This is the floor of a low warehouse robot, 200 a year. With x to the left and y to the tail from the midpoint between the drive wheels, up to 3.5 kN comes down through two upright rails, 12 mm thick, at x ±120, and leaves through pivot seats at (±142, 110), (±198, 110), (0, −250) and (0, −306), each held by two M8 screws 40 apart and a 6 mm dowel. It must clear 150 × 50 mm drive wheels with inner faces at x ±216, 80 mm square gearboxes at x ±170, casters that sweep 138 mm circles at (±170, 250) and (±130, −278), and a 25 mm belt that is changed from below round screws at (±77, ±153) and a motor at (0, −165); bumper carriers with an outer radius of 357 about (0, ±40) lie along both ends, and buffers, trays and posts bolt on with M4 to M8 screws.

Everything this part must do is a hole or an edge in one plane, so it is a single laser-cut plate of S235, 10 mm thick. That gives eight turns for an M8 thread and leaves the underside flat.

The rails stand in slots with 0.25 mm of play, which set them for welding. The dowel holes are reamed after welding, because they set the wheels' toe.

The wheel notches leave 7 mm fore and aft of the tyre and 5 mm inside it. The caster wells are 144 mm, 3 mm clear all round. A 110 × 184 mm hatch runs into a 62 mm wide port under the motor, and 56 mm ports let the belt pass under each screw's end.

Beside the hatch only 73 mm of plate is left on each side. That is acceptable because the rails stand on those strips and carry the bending. Both ends follow the carriers' outer face, so the carriers are supported over their full width.

The model, in CadQuery:

```python
"""Base plate."""

import math
import cadquery as cq

HALF_W = 280
NOSE_R, NOSE_Y = 345, 40  # inner radius of the bumper carriers at both ends; its centre's distance from the middle
SCANNER_Y = 355
SCANNER_D = 44
DOCK_Y = 378
CARRIER_W = 12
CARRIER_CORNER = 55
BUMPER_END = 156
CARRIER_R, CARRIER_X = NOSE_R + CARRIER_W / 2, HALF_W + 0.5 + CARRIER_W / 2
CARRIER_SCREW_ANGLES = (-49, -25, 0, 25, 49)
PLATE = 10
BASE_WAIST = 264
HATCH, HATCH_Y = (110, 184), -38  # the belt comes out and its idler is set through this opening
SCREW_PORT, MOTOR_PORT = 56, 62  # the belt passes under each screw's end; the motor's pulley and screws come out downward
HATCH_HOLES = ((95, 0), (44, 194))
LEAD_X = 14
GLOW_NOTCH = (10, 365)
RAIL_X = 120
RAIL_W = 12
RAIL_TAB, RAIL_TAB_Y, WELD_PLAY = (30, 8), 85, 0.25  # tabs locate each rail in the base plate; the play of a slot that is welded
TRAY_FEET = (253, (128, 186))
NOSE_PILLARS = (48, (-222, -308))
PILLARS = (60, (234, 318))
WHEEL_D = 150
WHEEL_X = 216
ROCKER_X = 170
PIVOT_Y = 110
GEARBOX = 80
DOWEL = (6, 20)  # ISO 2338
REAR_CASTER_Y, BEAM_Y, BEAM_CASTER_X = 250, -278, 130
CASTER_WELL = 144
PIN_BODY = 36
SEAT_T = 20
SEAT_HOLES = 40
HEEL_Y = 64
STOP_POST = (100, 308)
BEAM_SPRING_X = 40
SCREW_X = 77
SCREW_Y = 153
LIFT_MOTOR_Y = -165
CLEAR = {3: 3.4, 4: 4.5, 5: 5.5, 6: 6.6, 8: 9, 10: 11}
SIDES = (1, -1)


def sin(a): return math.sin(math.radians(a))


def cos(a): return math.cos(math.radians(a))


def asin(v): return math.degrees(math.asin(v))


def corners(x, y, at=(0, 0)):
    return [(at[0] + i * x, at[1] + j * y) for i in SIDES for j in SIDES]


def on_nose(angle, r):
    """The point of the nose at this angle from straight ahead."""
    return (r * sin(angle), -NOSE_Y - r * cos(angle))


CARRIER_ANGLE = asin((CARRIER_X - CARRIER_CORNER) / (CARRIER_R - CARRIER_CORNER))
CARRIER_BEND_Y = NOSE_Y + (CARRIER_R - CARRIER_CORNER) * cos(CARRIER_ANGLE)
CARRIER_HOLES = [on_nose(a, CARRIER_R) for a in CARRIER_SCREW_ANGLES] + [(s * CARRIER_X, -BUMPER_END - 14) for s in SIDES]
SCREWS = corners(SCREW_X, SCREW_Y)
SEAT_OFFSET = (PIN_BODY + SEAT_T) / 2
SEAT_SCREWS = [p for s in SIDES for p in corners(SEAT_OFFSET, SEAT_HOLES / 2, (s * ROCKER_X, PIVOT_Y))] + corners(SEAT_HOLES / 2, SEAT_OFFSET, (0, BEAM_Y))
SEAT_DOWELS = [(s * ROCKER_X + k * SEAT_OFFSET, PIVOT_Y) for s in SIDES for k in SIDES] + [(0, BEAM_Y + k * SEAT_OFFSET) for k in SIDES]
BUFFERS = [(s * ROCKER_X, HEEL_Y) for s in SIDES]
BEAM_SPRINGS = [(s * BEAM_SPRING_X, BEAM_Y) for s in SIDES]
STOP_POSTS = [(s * STOP_POST[0], STOP_POST[1]) for s in SIDES]
HATCH_SCREWS = sorted({p for hole in HATCH_HOLES for p in corners(*hole)})
CASTERS = [(s * ROCKER_X, REAR_CASTER_Y) for s in SIDES] + [(s * BEAM_CASTER_X, BEAM_Y) for s in SIDES]
TRAY_SCREWS = [p for y in TRAY_FEET[1] for p in corners(TRAY_FEET[0], y)]
PILLAR_SPOTS, NOSE_PILLAR_SPOTS = ([(s * x, y) for s in SIDES for y in rows] for x, rows in (PILLARS, NOSE_PILLARS))
SCANNER_BACK = SCANNER_Y - SCANNER_D / 2
SCANNER_FEET = [(s * 36, -SCANNER_BACK - 18) for s in SIDES]
DOCK_FEET = [(s * 35, DOCK_Y - 32) for s in SIDES]


def bumper_end(off):
    """The plate's end within the carrier's centre line round the nose, moved outward by off."""
    x, r, c = CARRIER_X + off, CARRIER_R + off, CARRIER_CORNER + off
    half = (90 + CARRIER_ANGLE) / 2
    middle_x, middle_y = x - c + c * sin(half), -CARRIER_BEND_Y - c * cos(half)
    return (
        cq.Workplane("XY")
        .moveTo(-x, -BUMPER_END)
        .lineTo(-x, -CARRIER_BEND_Y)
        .threePointArc((-middle_x, middle_y), on_nose(-CARRIER_ANGLE, r))
        .threePointArc(on_nose(0, r), on_nose(CARRIER_ANGLE, r))
        .threePointArc((middle_x, middle_y), (x, -CARRIER_BEND_Y))
        .lineTo(x, -BUMPER_END)
        .close()
        .extrude(PLATE)
    )


end = bumper_end(CARRIER_W / 2)
base = (
    cq.Workplane("XY")
    .rect(2 * BASE_WAIST, 2 * BUMPER_END)
    .extrude(PLATE)
    .union(end)
    .union(end.rotate((0, 0, 0), (0, 0, 1), 180))
)

# openings for wheel and gearbox
half = [(HALF_W, WHEEL_D / 2 + 7), (WHEEL_X - 5, WHEEL_D / 2 + 7), (WHEEL_X - 5, GEARBOX / 2 + 6), (ROCKER_X - GEARBOX / 2 - 2, GEARBOX / 2 + 6)]
opening = (
    cq.Workplane("XY")
    .polyline(half + [(x, -y) for x, y in half[::-1]])
    .close()
    .extrude(PLATE)
    .edges("|Z")
    .filter(lambda e: e.Center().x < WHEEL_X and abs(e.Center().y) > WHEEL_D / 2)
    .fillet(5)
    .edges("|Z")
    .filter(lambda e: e.Center().x < WHEEL_X and abs(e.Center().y) < GEARBOX / 2 + 7)
    .fillet(3)
)
base = base.cut(opening).cut(opening.mirror("YZ"))

# leads of the light strips
leads = (
    cq.Workplane("XY")
    .pushPoints([(s * LEAD_X, s * (GLOW_NOTCH[1] + 30)) for s in SIDES])
    .slot2D(60, GLOW_NOTCH[0], 90)
    .extrude(PLATE)
)
hatch = cq.Workplane("XY").center(0, HATCH_Y).rect(*HATCH).extrude(PLATE).edges("|Z").fillet(20)
motor_port = (
    cq.Workplane("XY")
    .center(0, LIFT_MOTOR_Y + MOTOR_PORT / 2)
    .rect(MOTOR_PORT, 2 * MOTOR_PORT)
    .extrude(PLATE)
    .edges("|Z")
    .fillet(8)
)
rail_slots = (
    cq.Workplane("XY")
    .pushPoints(corners(RAIL_X, RAIL_TAB_Y))
    .rect(RAIL_W + WELD_PLAY, RAIL_TAB[0] + 2 * WELD_PLAY)
    .extrude(PLATE)
)
base = base.cut(leads).cut(hatch).cut(motor_port).cut(rail_slots)

base = (
    base.faces(">Z")
    .workplane(origin=(0, 0, PLATE))
    .pushPoints(SCREWS).hole(SCREW_PORT)
    .pushPoints(CASTERS).hole(CASTER_WELL)
    .pushPoints(SEAT_SCREWS + STOP_POSTS).hole(CLEAR[8])
    .pushPoints(SEAT_DOWELS).hole(DOWEL[0])  # H7; the dowels set the wheels' toe
    .pushPoints(TRAY_SCREWS + PILLAR_SPOTS + NOSE_PILLAR_SPOTS).hole(CLEAR[6])
    .pushPoints(BUFFERS + BEAM_SPRINGS).hole(8)
    .pushPoints(SCANNER_FEET + DOCK_FEET).hole(5)
    .pushPoints(CARRIER_HOLES + [(-x, -y) for x, y in CARRIER_HOLES] + HATCH_SCREWS).hole(4)
)

result = base
```
